Three heavy devices stand in a sheet-metal case on a warehouse floor. This is the case's bottom, which lifts them off the ground and ties the two side walls together.

Zero is the middle of the case; x is to the right, y to the back. The side walls' inner faces are 1,020 mm apart, and front and back leave 331 mm between them. The walls have holes for M4 screws at y = ±110, 11 mm above the ground. The devices slide in from the front onto a surface 26 mm above the ground and are held by M4 screws from above, all at y = 0. Drive controller, 38 kg, 290 mm deep: x = −5 and 465. Computer, 12 kg, 280 mm deep: x = −270 and −70. Backup supply, 9 kg, 260 mm deep: x = −435 and −305. An M6 earth stud stands between the first two, at x = −38, y = −75. One per machine, 150 machines a year.

The floor has to carry 59 kg without a frame beneath it. I fold a 2 mm DC01 sheet into a shallow tray turned upside down, 1,019 x 330 mm, with 26 mm flanges that stand on the ground. The devices are 260 to 290 mm deep, so their edges rest 20 to 35 mm inside the long flanges. The weight goes almost straight down, and the sheet hardly bends.

Two millimetres is too thin for an M4 thread, and nobody can hold a nut under the tray. So it gets 5.4 mm holes for self-clinching nuts: six on top for the devices and two in each end flange for the side walls. The top stays smooth, and the devices slide in over it. A 6 mm hole takes the earth stud. The tray is laser-cut, bent and powder coated.

The tray needs play in the case: four coated faces meet in each direction, and at about 0.08 mm of powder each they would make a tray of the full 1,020 x 331 mm 0.3 mm too big, before any error in the folds. So its outside is 1 mm smaller each way, which leaves about 0.7 mm for the folds; the M4 screws then draw the side walls in against it. The case's lid fills the same space at the top, so I ask its designer for 1,019 x 330 mm too.

CAD program (build123d, mm):

```python
"""Case floor. z = 0 is its top face, 26 mm above the ground."""

import math
from collections import namedtuple
from functools import cache
from build123d import *

X, Y, Z = Vector(1, 0, 0), Vector(0, 1, 0), Vector(0, 0, 1)
CLINCH = {4: (5.4, 7.9, 2), 5: (6.4, 8.7, 2), 6: (8.7, 11, 4)}  # self-clinching nuts: hole, body, height
SHEET_T = 2
CASE = (1024, 335, 940)
STUD_D = 6
Holes = namedtuple("Holes", "points way d depth kind", defaults=["drill"])  # kind: drill, tap, ream or spot (flat bottom)


def plane(point, way, x=None):
    return Plane(origin=point, z_dir=way, x_dir=x or (Y if abs(Vector(way).X) > 0.9 else X))


def holes(on, spots, d, depth, kind="drill"):
    return Holes([on.from_local_coords((x, y, 0)) for x, y in spots], on.z_dir, d, depth, kind)


def disc(d, x=0, y=0):
    return ((x, y, d / 2),)


def tangents(outline):
    """The straight sides of a hull of circles, which are listed against the clock."""
    sides = []
    for (x0, y0, r0), (x1, y1, r1) in zip(outline, outline[1:] + outline[:1]):
        a = math.atan2(y1 - y0, x1 - x0) - math.acos((r0 - r1) / math.hypot(x1 - x0, y1 - y0))
        sides.append(((x0 + r0 * math.cos(a), y0 + r0 * math.sin(a)), (x1 + r1 * math.cos(a), y1 + r1 * math.sin(a))))
    return sides


def hull(outline, z=0):
    if len(outline) == 1:
        return Wire.make_circle(outline[0][2], Plane(origin=(*outline[0][:2], z)))
    sides, edges = tangents(outline), []
    for (a, b), (c, _) in zip(sides, sides[1:] + sides[:1]):
        a, b, c = Vector(*a, z), Vector(*b, z), Vector(*c, z)
        edges += [Edge.make_line(a, b), Edge.make_tangent_arc(b, b - a, c)]
    return Wire(edges)


def prism(on, outline, z0, z1):
    return Solid.extrude(Face(hull(outline, z0)), (0, 0, z1 - z0)).moved(on.location)


def folded(on, line, t, z0, z1):
    """Sheet of thickness t that lies left of the line, bent to an inside radius of t, from z0 to z1 along the plane's normal."""
    line = [Vector(*p, z0) for p in line]
    ways = [(b - a).normalized() for a, b in zip(line, line[1:])]
    lefts = [Z.cross(w) for w in (ways[0], *ways, ways[-1])]
    inner = [p + (a + b) * (t / (1 + a.dot(b))) for p, a, b in zip(line, lefts, lefts[1:])]
    face = Face(Wire.make_polygon(line + inner[::-1]))
    for k in range(1, len(line) - 1):
        left_turn = ways[k - 1].cross(ways[k]).Z > 0
        for corner, outside in ((line[k], left_turn), (inner[k], not left_turn)):
            face = face.fillet_2d(2 * t if outside else t, [min(face.vertices(), key=lambda v: (Vector(v) - corner).length)])
    return Solid.extrude(face, (0, 0, z1 - z0)).moved(on.location)


def pan(w, h, depth, t):
    """A sheet on z = 0 with four flanges folded up (down, if the depth is negative), to outside sizes."""
    channel = lambda size: [(-size / 2, depth), (-size / 2, 0), (size / 2, 0), (size / 2, depth)][::1 if depth > 0 else -1]
    return [folded(Plane.XZ, channel(w), t, 2 * t - h / 2, h / 2 - 2 * t), folded(Plane.YZ, channel(h), t, 2 * t - w / 2, w / 2 - 2 * t)]


def pierce(on, spots, d, depth):
    """Plain round openings from the plane inward."""
    add([prism(on, disc(d, x, y), -depth, 0) for x, y in spots], mode=Mode.SUBTRACT)


def clinch_holes(*groups):
    """The holes in a sheet for its self-clinching nuts; a group's depth is the sheet's thickness."""
    add([prism(plane(p, way), disc(CLINCH[d][0]), -t, 0) for points, way, d, t, _ in groups for p in points], mode=Mode.SUBTRACT)


CASE_FLOOR, CASE_SCREWS = 26, (-110, 110)
TRAY_PLAY = 1  # in the case, each way: for four coats of powder and the error in the folds
TRAY = (CASE[0] - 2 * SHEET_T - TRAY_PLAY, CASE[1] - 2 * SHEET_T - TRAY_PLAY)  # outside
CASE_DEVICES = {"Drive controller": ((450, 290, 620), 230), "Vision computer": ((180, 280, 430), -170), "Backup supply": ((110, 260, 220), -370)}  # size, place
CASE_END_NUTS = [*(holes(plane(way * (TRAY[0] / 2) - Z * 15, way), [(y, 0) for y in CASE_SCREWS], 4, SHEET_T) for way in (X, -X)),
                 holes(Plane.XY, [(x + side * (size[0] / 2 + 10), 0) for size, x in CASE_DEVICES.values() for side in (-1, 1)], 4, SHEET_T)]
CASE_STUD = plane((-38, -75, 0), Z, -Y)


@cache
def make_case_lid():
    with BuildPart() as lid:
        add(pan(*TRAY, -CASE_FLOOR, SHEET_T))
        clinch_holes(*CASE_END_NUTS[:2])
    return lid.part


@cache
def make_case_floor():
    with BuildPart() as floor:
        add(make_case_lid())
        pierce(CASE_STUD, [(0, 0)], STUD_D, SHEET_T)
        clinch_holes(CASE_END_NUTS[2])
    return floor.part


result = make_case_floor()
```
